- Three of these, stacked under a 3 mm cap, form the seat of a small gearmotor outside a robot's bin wall. 900 a year.
- Datum: the wall's outer face, and the motor's axis square to it.
- Motor: 12 mm wide, 10 high. Its body lies 10 to 34 mm from the wall, its tags end at 36. The cap touches its underside, 5 mm below the axis.
- Wall: 3 mm thick, with a mortise 10.2 mm wide and 10.6 high under the axis, from 7.6 to 18.2 mm below it.
- The motor's coupling fixes its height first; the seat is then raised to meet it.
- Between wall and motor, screw heads turn at 6.4 mm radius about the axis. The cap stops short of them; these layers pass below.
- Two 3 mm dowels, 20 and 29 mm from the wall, pin the stack to the cap.
- Load: 0.21 N m about the axis when the motor stalls.

A seat built from sheet needs no thick stock, so each layer is laser-cut from 3 mm plywood.

The stack's three tenons are 9 mm high together in a 10.6 mm mortise. That leaves 1.6 mm of play. With 3 mm sheet, 1.2 mm of it lets the seat slide up against the motor before the glue sets, and 0.4 mm stays above the stack. The play also absorbs differences in sheet thickness.

Each tenon is 10 mm wide and 3 mm long, through the wall's full thickness, with a lead-in at its tip. Stall torque twists the stack in the mortise. Between the top and bottom tenons, 6 mm apart, that is a couple of 0.21 / 0.006 = 35 N, which the glue helps to carry.

The layer is 36 mm long, so it reaches under the motor's tags. It is 18 mm wide, 3 mm more than the motor at each side, which gives room for a fillet of glue.

The stack's top lies 8 mm below the axis, 1.6 mm clear of the turning screw heads. The dowel holes are 3.1 mm.

The model, in CadQuery:

```python
"""Block layer. The origin is the middle of its outer end, on its underside; x runs towards the wall, whose outer face lies at x = 36."""

import cadquery as cq

PLY = 3
SNUG = 0.1  # of a round part in a hole, for glue
LEAD_IN = 0.5  # chamfer at a tab's tip
BLOCK_L = 36
BLOCK_W = 18
TENON_W = 10
DOWEL_D, DOWEL_AT = 3, (7, 16)  # from the block's outer end


def tab(width, length=PLY):
    """A tab that points along +x from the origin, with a lead-in at its tip."""
    half = width / 2
    return (
        cq.Workplane("XY")
        .polyline([(0, -half), (length - LEAD_IN, -half), (length, LEAD_IN - half), (length, half - LEAD_IN), (length - LEAD_IN, half), (0, half)])
        .close()
        .extrude(PLY)
    )


length = BLOCK_L
tenon = True

layer = cq.Workplane("XY").box(length, BLOCK_W, PLY, centered=(False, True, False))
if tenon:
    layer = layer.union(tab(TENON_W).translate((length, 0, 0)))
dowel_holes = (
    cq.Workplane("XY")
    .pushPoints([(x, 0) for x in DOWEL_AT])
    .circle((DOWEL_D + SNUG) / 2)
    .extrude(PLY)
)

result = layer.cut(dowel_holes)
```
